This is the outer wall of the right track frame on a small rubber-track crawler base. Datum: x forward from the driven wheel's axle, z up from the floor.

- An inner wall meets it on the roof's centre line. Together they are 160 mm wide outside, z = 88 to 273, starting at x = 207. Our brake can't fold both as one.
- Idler rails welded inside end at x = 1,085.
- M12 roller screws: x = 292, 520, 748; z = 104.5. Each roller loads the wall with up to 4.6 kN.
- Grease valve: z = 209, x = 597 to 622. Its 104 mm cover, centred on x = 615, has two M6 screws 84 apart.
- Data plate: centre x = 406, z = 176; 3.2 mm rivets 186 by 111 apart.
- Idler: radius 139, 24 wide, axle at z = 186, moving from x = 1,044 back to 984. The track's inside runs 140 from that axle.

Muddy work; 200 a year.

The wall and its half of the roof are one piece of 6 mm S355, laser-cut and bent once at 9 mm inside radius. The seam on the centre line keeps the bend within the brake's reach. Six millimetres also gives the cover's M6 screws a full diameter of thread, so no nuts are needed inside.

The wall runs to x = 1,108, past the rails. Both corners of its nose are cut. With the idler right back, a square lower corner would stand 158 mm from the axle and foul the track; cut by 62 mm, the nose stays within 139.

A slot in the roof, 44 mm wide over both halves, starts at x = 865 and clears the idler's rim even at its rearmost place. The valve gets a 68 × 50 mm window, long enough for its 25 mm of travel. Screw holes for the rollers are 13.5 mm, for the rivets 3.3. Cover and data plate holes are drilled in a jig after bending.

The model, in CadQuery:

```python
"""Right outer wall."""

import math
import cadquery as cq

SIDES = (-1, 1)
ROLLER_X = (292, 520, 748)
RUN_R = 139
TREAD_R = 179
DENT = 0.5  # the rollers press so far into the taut rubber
FRAME_W, FRAME_T, FRAME_BEND = 160, 6, 9
FRAME_BOTTOM, FRAME_TOP = 88, 273
FRAME_REAR, FRAME_NOSE = 207, 1108
WALL_IN = FRAME_W / 2 - FRAME_T
WALL_TOP = FRAME_TOP - FRAME_T - FRAME_BEND
TOP_END, BEND_END, NOSE_TOP, CHIN = 1080, 1098, 248, 62
IDLER_SLOT_X, IDLER_SLOT_W = 865, 44
COVER_X = 615
COVER_SCREWS = 84
ACCESS = (68, 50)
DATA_X = 406
DATA_Z = 176
DATA_SIZE = (200, 125)
DATA_INSET = 7
DATA_RIVETS = [(i * (DATA_SIZE[0] / 2 - DATA_INSET), j * (DATA_SIZE[1] / 2 - DATA_INSET)) for i in SIDES for j in SIDES]
ROLLER_R = 65
ROLLER_Z = TREAD_R - RUN_R + ROLLER_R - DENT
TENSION_Z = 209
SCREW = {6: (10, 5, 1, 6.6), 8: (13, 6, 1.25, 9), 10: (16, 8, 1.5, 11), 12: (18, 10, 1.75, 13.5)}
RIVET_HOLE = 3.3


def polar(r, angle):
    return r * math.cos(math.radians(angle)), r * math.sin(math.radians(angle))


ROOF_FLAT = WALL_IN - FRAME_BEND

# too deep to bend in one, the channel has a seam along its roof
wall = (
    cq.Workplane("YZ")
    .workplane(offset=FRAME_REAR)
    .moveTo(0, FRAME_TOP)
    .lineTo(-ROOF_FLAT, FRAME_TOP)
    .tangentArcPoint((-FRAME_W / 2, WALL_TOP), relative=False)
    .lineTo(-FRAME_W / 2, FRAME_BOTTOM)
    .lineTo(-WALL_IN, FRAME_BOTTOM)
    .lineTo(-WALL_IN, WALL_TOP)
    .tangentArcPoint((-ROOF_FLAT, FRAME_TOP - FRAME_T), relative=False)
    .lineTo(0, FRAME_TOP - FRAME_T)
    .close()
    .extrude(FRAME_NOSE - FRAME_REAR)
)

# the nose
nose = (
    cq.Workplane("XZ")
    .polyline([(FRAME_NOSE - CHIN, FRAME_BOTTOM), (FRAME_NOSE, FRAME_BOTTOM), (FRAME_NOSE, FRAME_BOTTOM + CHIN)])
    .close()
    .polyline([(FRAME_NOSE, NOSE_TOP), (FRAME_NOSE, FRAME_TOP), (BEND_END, FRAME_TOP), (BEND_END, WALL_TOP)])
    .close()
    .extrude(FRAME_W)
)
roof_end = cq.Workplane("XY", origin=(TOP_END, 0, FRAME_TOP)).box(
    FRAME_NOSE, 2 * ROOF_FLAT, 4 * FRAME_T, centered=(False, True, True)
)
wall = wall.cut(nose).cut(roof_end)

sections = []
for angle in range(0, 91, 15):  # the nose's slant runs on round the bend, square to the sheet
    at = (BEND_END - (BEND_END - TOP_END) * angle / 90, -ROOF_FLAT, WALL_TOP)
    sections.append(
        cq.Workplane(cq.Plane(at, (1, 0, 0), (0, *polar(1, 270 - angle))))
        .center(0, FRAME_BEND + FRAME_T / 2)
        .rect(FRAME_W, 2 * FRAME_T, centered=(False, True))
        .val()
    )
wall = wall.cut(cq.Workplane(obj=cq.Solid.makeLoft(sections)))

# room for the idler
idler_slot = (
    cq.Workplane("XY", origin=(IDLER_SLOT_X + FRAME_NOSE / 2, 0, FRAME_TOP))
    .slot2D(FRAME_NOSE, IDLER_SLOT_W)
    .extrude(-FRAME_T)
)
wall = wall.cut(idler_slot)

holes = (
    cq.Workplane("XZ")
    .pushPoints([(x, ROLLER_Z) for x in ROLLER_X])
    .circle(SCREW[12][3] / 2)
    # the grease valve's window and its cover's threads
    .pushPoints([(COVER_X, TENSION_Z)])
    .slot2D(*ACCESS)
    .pushPoints([(COVER_X + i * COVER_SCREWS / 2, TENSION_Z) for i in SIDES])
    .circle(6 / 2)
    .pushPoints([(DATA_X + x, DATA_Z + z) for x, z in DATA_RIVETS])
    .circle(RIVET_HOLE / 2)
    .extrude(FRAME_W)
)
result = wall.cut(holes)
```
